Farmers refill a drone's seed hopper every few minutes, often in gloves, so its lid must open fast and stay shut under vibration. The hopper has a blown neck, 104 mm outside, whose bore varies and whose rim stands 25 mm above the hopper's top. Two round lugs, 10 mm across, stand out 3.5 mm on opposite sides, centred 10 mm below the rim. A soft foam ring, 92 mm inside, 104 mm outside and 5 mm thick, seals on the rim and has to stay with the lid. Seed dust, fertiliser and rain all reach it. Plan for 8,000 a year.

A blown neck can carry a coarse thread, but that takes more turning in gloves and clogs with seed dust, so the cap closes on the two lugs as a bayonet, with a 30 degree turn. Polypropylene resists fertiliser and is slippery enough to run over the lugs.

Each ramp draws the cap down until the foam is squeezed from 5 to 2.9 mm. The foam then springs back to 3.4 mm and pulls the lug behind a 0.55 mm crest, which keeps vibration from turning the cap back. Two windows through the top, outside the neck's wall, let the mould form the ramps without side slides, and they don't open the sealed space.

A 2.8 mm spigot, slightly larger than the ring's bore, holds the foam. It is 0.6 mm shorter than the foam at rest, so it stays out of the uneven neck. As the lugs pass the crest only 0.05 mm is left, so on some necks it may dip in for a moment; with a neck wall of 2.2 mm it has 3 mm to spare all round and won't jam. Four ribs, 6 mm high, on the 130 mm top give a gloved hand its grip.

CAD program (CadQuery, mm):

```python
"""Hopper cap. Z = 0 is the face that presses the seal."""

import math
import cadquery as cq

DRAFT = 1.0
NECK_D = 104
NECK_TOP = 556
LUG_D = 10
LUG_H = 3.5
CAP_LUG_Z = 546
CAP_LEDGE_W = 22
CAP_D, CAP_H, CAP_BAND, CAP_GRIP_H, CAP_RIBS = 130, 29, 17, 6, 12
CAP_DETENT = 0.55  # the seal draws each lug down behind this crest
CAP_SPIGOT_L = 2.8  # holds the seal and stays out of the neck, whose blown bore varies
SEAL_BORE = 92
SEAL_T = 5
SEAL_SQUEEZE = 0.32
FLOOR_T = 2.5


def tan(degrees):
    return math.tan(math.radians(degrees))


CAP_Z = NECK_TOP + (1 - SEAL_SQUEEZE) * SEAL_T


def turned(profile):
    return cq.Workplane("XZ").polyline(profile).close().revolve()


def cap_window():
    """The core that reaches through the cap's top to form a bayonet ramp."""
    low, high, skirt = CAP_LUG_Z - LUG_D / 2 - 3.85 - CAP_Z, FLOOR_T + 1, NECK_D / 2 + LUG_H + 0.5
    length, width = 20, CAP_LEDGE_W / 2 + 8.4
    growth = 2 * (high - low) * tan(DRAFT)
    core = (
        cq.Workplane("XY", origin=(skirt, 4 - CAP_LEDGE_W / 4, low))
        .rect(length, width)
        .workplane(offset=high - low)
        .rect(length + growth, width + growth)
        .loft(ruled=True)
    )
    return turned([(NECK_D / 2 + 0.2, low), (skirt + 0.4, low), (skirt + 0.7, high), (NECK_D / 2 - 0.1, high)]).intersect(core)


r, skirt, spigot, top = CAP_D / 2, NECK_D / 2 + LUG_H + 0.5, SEAL_BORE / 2 + 0.8, FLOOR_T
ledge, half = CAP_LUG_Z - LUG_D / 2 + 0.15 - CAP_Z, CAP_LEDGE_W / 2

band = turned([(NECK_D / 2 + 0.3, ledge - 4), (skirt + 0.5, ledge - 4), (skirt + 0.5, ledge + 3), (NECK_D / 2 + 0.4, ledge + 3)])
ramp = (
    cq.Workplane("YZ")
    .polyline([(-half, ledge - 4), (8, ledge - 4), (7.9, ledge + 3), (5.2, ledge + 3), (5, ledge), (-1.2, ledge),
               (-2.6, ledge + CAP_DETENT), (-3.6, ledge + CAP_DETENT), (0.1 - half, ledge - 2.4)])
    .close()
    .extrude(r)
    .intersect(band)
)

cap = turned([(0, 0), (spigot - 1.8, 0), (spigot - 1.6, -CAP_SPIGOT_L), (spigot - 0.6, -CAP_SPIGOT_L), (spigot - 0.04, 0.6 - CAP_SPIGOT_L), (spigot, 0),
              (skirt, 0), (skirt + 0.26, top - CAP_H), (skirt + 2.2, top - CAP_H), (skirt + 2.6, 0), (r - 4.5, 0), (r - 2.4, -3), (r - 2, top - CAP_BAND), (r, top - CAP_BAND),
              (r - 0.4, -2), (r - 3.5, top), (0, top)])

grips = (
    cq.Workplane("XY")
    .polarArray(r - 15, 45, 360, 4)
    .placeSketch(cq.Sketch().rect(20, 2.6).vertices().fillet(1))
    .extrude(CAP_GRIP_H, taper=2)
    .translate((0, 0, top))
)
ribs = (
    cq.Workplane("XY")
    .polarArray(r, 180 / CAP_RIBS, 360, CAP_RIBS)
    .placeSketch(cq.Sketch().rect(3, 4).vertices().fillet(1))
    .extrude(CAP_BAND - top - 3, taper=2)
    .translate((0, 0, top - CAP_BAND))
)
cap = cap.union(grips).union(ribs)

window = cap_window()
for turn in (0, 180):
    cap = cap.cut(window.rotate((0, 0, 0), (0, 0, 1), turn))
    cap = cap.union(ramp.rotate((0, 0, 0), (0, 0, 1), turn))

result = cap
```
